Design the first intermediate shaft of a robot wrist's gearbox. It takes torque from a large wheel and passes it on through a pinion. Lengths run from the inner face of the first bearing.

- Taper roller bearings 25 × 47 × 15 at both ends, 57 apart.
- Driven wheel: bore 30, 20 wide, from 0 to 20, with an 8 mm keyway 3.3 deep.
- The pinion drives a wheel of module 2 with 96 teeth at a centre distance of 114, or 110 teeth at 128, both shifted −0.4; its teeth lie from 38 to 56.
- A fixed 8 mm square bar runs right through the shaft, 0.4 off its axis, and must never touch it.
- Torque 68 N m, 171 at peak; up to 680 rpm, in oil.
- 3,000 a year.

Both centre distances leave 18 teeth with a shift of +0.4. At peak they carry 171 / 0.018 = 9.5 kN on 18 mm of face, which calls for hard flanks on a tough core: 16MnCr5, turned, hobbed and case-hardened, with the seats ground afterwards. The pinion is cut into the shaft itself.

The square bar measures 11.3 mm across its corners, so a 14 mm bore leaves 0.9 mm on the tight side. Under the teeth 9 mm of wall remains.

The wheel's seat is ground 0.05 over its bore. That press fit alone passes about 400 N m, and the key is a second line. The neck beside the pinion is 32.5 mm, just under the tooth roots, so the hob can run out over it. The journals are 25 mm, so the wheel slides over one of them to its seat.

CAD program (CadQuery, mm):

```python
"""Fast shaft."""

import math
import cadquery as cq

FAST_PINION = (2, 18, 0.4, 0.06)  # module, teeth, shift, thin
GEAR_SPAN = 57
FAST_SEAT = (30, 0.05)
WHEEL_HUB, KEY = 20, (8, 7, 18)  # key to DIN 6885
SHAFT_BORE = 14
SHAFT_BEARING = (25, 47, 15)  # 32005


def polar(radius, angle):
    return radius * math.cos(math.radians(angle)), radius * math.sin(math.radians(angle))


BEARING_FIT = 0.01  # k6


def stepped(start, *steps, edge=0.5):
    """An outline through steps of (diameter, end), with each outside corner broken."""
    radii = [-math.inf, *(d / 2 for d, _ in steps), -math.inf]
    ends, points = [start, *(z for _, z in steps)], []
    for before, r, after, a, b in zip(radii, radii[1:], radii[2:], ends, ends[1:]):
        points += [(r - edge, a), (r, a + edge)] if r - before > edge else [(r, a)]
        points += [(r, b - edge), (r - edge, b)] if r - after > edge else [(r, b)]
    return points


def tip_diameter(gear):
    module, teeth, shift, _ = gear
    return module * (teeth + 2 + 2 * shift)


def tooth_gaps(gear, start, end):
    """The gaps between the teeth that a 20 degree hob generates; a gap lies on +x."""
    m, teeth, shift, thin = gear
    pressure = math.radians(20)
    pitch, nose = m * teeth / 2, 0.2 * m
    half = math.pi * m / 4 + thin / 2 - shift * m * math.tan(pressure)  # of the hob's tooth, on the pitch line
    deep = (1.25 - shift) * m - nose
    flat = half - deep * math.tan(pressure) - nose / math.cos(pressure)

    def touched(reach, lean, roll):
        x, y = pitch - reach * math.cos(lean), reach * math.sin(lean)
        return math.hypot(x, y), math.degrees(math.atan2(y, x) + roll / pitch)

    action = math.pi / 2 - pressure
    root = [touched(deep / math.cos(lean) + nose, lean, flat - deep * math.tan(lean)) for lean in (0, 0.7 * action, action)]
    first = deep / math.cos(action) + nose
    last = pitch * math.cos(action) - math.sqrt((tip_diameter(gear) / 2 + 0.2) ** 2 - (pitch * math.sin(action)) ** 2)
    arcs = 3
    flank = [touched(reach, action, half - reach / math.sin(action)) for reach in (first + (last - first) * k / (2 * arcs) for k in range(2 * arcs + 1))]

    # up one side of the gap, across outside the tips and down the other side
    side = [polar(r, a) for r, a in [*root, *flank[1:]]]
    outline = [*side, (flank[-1][0], 0), *((x, -y) for x, y in side[::-1])]
    profile = cq.Workplane("XY", origin=(0, 0, start)).moveTo(*outline[0])
    for middle, after in zip(outline[1::2], outline[2::2]):
        profile = profile.threePointArc(middle, after)
    gap = profile.close().extrude(end - start).val()
    return cq.Workplane("XY").polarArray(0, 0, 360, teeth).eachpoint(lambda place: gap.moved(place))


JOURNAL = SHAFT_BEARING[0] + BEARING_FIT
FAST_TEETH = (GEAR_SPAN - 21, GEAR_SPAN - 1)
BOTTOM, TOP = -SHAFT_BEARING[2], GEAR_SPAN + SHAFT_BEARING[2]
FAST_SHAFT = stepped(BOTTOM, (JOURNAL, 0), (sum(FAST_SEAT), WHEEL_HUB), (32.5, FAST_TEETH[0]), (tip_diameter(FAST_PINION), FAST_TEETH[1]), (31, GEAR_SPAN), (JOURNAL, TOP))
FAST_KEY = WHEEL_HUB / 2
KEY_SUNK = 4

# the shaft, with the way for the tie bar
shaft = (
    cq.Workplane("XZ")
    .polyline([(SHAFT_BORE / 2, BOTTOM), *FAST_SHAFT, (SHAFT_BORE / 2, TOP)])
    .close()
    .revolve(360, (0, 0, 0), (0, 1, 0))
)

# keyseat
width, _, length = KEY
keyseat = (
    cq.Workplane("YZ", origin=(FAST_SEAT[0] / 2 - KEY_SUNK, 0, FAST_KEY))
    .slot2D(length, width, 90)
    .extrude(KEY_SUNK + 1)
)

result = shaft.cut(tooth_gaps(FAST_PINION, *FAST_TEETH)).cut(keyseat)
```
